Under the flat deck of a tow tractor, this part carries a removable lid and ties the body to the frame; 100 a year. Positions are from the centreline / rearward from the front axle, in mm. Its underside lies 591 mm above the road, on posts at ±275 / 220 and on four pads, 42 × 50 × 6 with a 13 mm hole, which are welded under it and held down on the rails by M6 screws with 22 mm washers at ±297.5 / 830 and 1180.

The lid, 690 × 1014 centred at 734, rests 3 mm above the ledge on strips, with M6 screws at ±330 / 299, 589, 879 and 1169. A foam seal lies inside the strips, 625 × 980 within. Rain outside the foam must drain beyond the rails' outer faces at ±305. A battery 616 wide, from 250 to 735, lifts out through it. The screw heads with washers are 5.3 high. A person, 1000 N, may stand on the lid. The deck's rim and folded sides join it above.

One flat frame has to hold lid, seal and body screws at a common height, so I cut it from a single 6 mm S235 plate, 740 × 1058 mm. The laser makes all the openings, and the plate is welded under the deck's rim.

The front window is 624 × 506 mm and leaves the battery 4 mm each side. A second window, 550 × 410 mm, gives access behind it, and the 49 mm bar between them ties the long sides together.

The body screws would foul a lid only 3 mm above, so their heads sink into 30 mm holes. The washers pass through these and clamp the pads welded below, which so carry the tie to the frame. Eight M6 threads hold the lid. Six 8 mm drains at ±344 mm let water fall outside the rails.

Beside the battery, a 58 mm strip spans 575 mm. With a person's 1000 N at its middle it would see 144 N m / 348 mm³ = 414 MPa alone, which is beyond yield. It relies on the rim and folded sides above, so a person at the lid's edge is to be load tested.

The model, in build123d:

```python
"""Deck ledge."""

from build123d import *

SIDES = (1, -1)  # left, right
SKIN = 2
DECK_Z = 605
LID_Y = 734
LID_T = 5
BEARER = (18, 960, 3)
DRAIN_D, DRAIN_X, DRAIN_Y = 8, 344, (300, 780, 1190)  # from the gutter round the seal, outside the rails
RAIL_X = 290
RAIL_T = 15
HORN_Y = (830, 1180)
LEDGE, LEDGE_T, LEDGE_WINDOWS = (740, 1058), 6, ((498, 624, 506), (1005, 550, 410))
LEDGE_WELL = 30
LID_SCREWS = (660, 290)
RAIL_MID = RAIL_X + RAIL_T / 2
LEDGE_TOP = DECK_Z - LID_T - BEARER[2]
LEDGE_Z = LEDGE_TOP - LEDGE_T
LID_ON = Pos(0, LID_Y, DECK_Z)
LID_SCREW_AT = [LID_ON * Pos(s * LID_SCREWS[0] / 2, k * LID_SCREWS[1]) for s in SIDES for k in (-1.5, -0.5, 0.5, 1.5)]
LEDGE_SCREW_AT = [Pos(s * RAIL_MID, y, LEDGE_Z) for s in SIDES for y in HORN_Y]
DRAINS = [Pos(s * DRAIN_X, y, LEDGE_TOP) for s in SIDES for y in DRAIN_Y]


def drill(places, d, reach=2 * SKIN):
    """Plain holes that run `reach` to both sides of each place."""
    with Locations(*places):
        Cylinder(d / 2, 2 * reach, mode=Mode.SUBTRACT)


def window(places, size, radius, reach=2 * SKIN):
    with BuildSketch(*places) as outline:
        RectangleRounded(*size, radius)
    extrude(outline.sketch, amount=reach, both=True, mode=Mode.SUBTRACT)


def pad(size, low, high, radius, centre=(0, 0), mode=Mode.ADD):
    with BuildSketch(Plane.XY.offset(low)) as outline:
        with Locations(centre):
            RectangleRounded(*size, radius)
    extrude(outline.sketch, amount=high - low, mode=mode)


with BuildPart() as ledge:
    pad(LEDGE, LEDGE_Z, LEDGE_Z + LEDGE_T, 20, (0, LID_Y))
    for y, *size in LEDGE_WINDOWS:
        window([Pos(0, y, LEDGE_Z)], size, 12, 2 * LEDGE_T)
    drill(LID_SCREW_AT, 6, 3 * LEDGE_T)
    drill(DRAINS, DRAIN_D, 2 * LEDGE_T)
    drill(LEDGE_SCREW_AT, LEDGE_WELL, 2 * LEDGE_T)

result = ledge.part
```
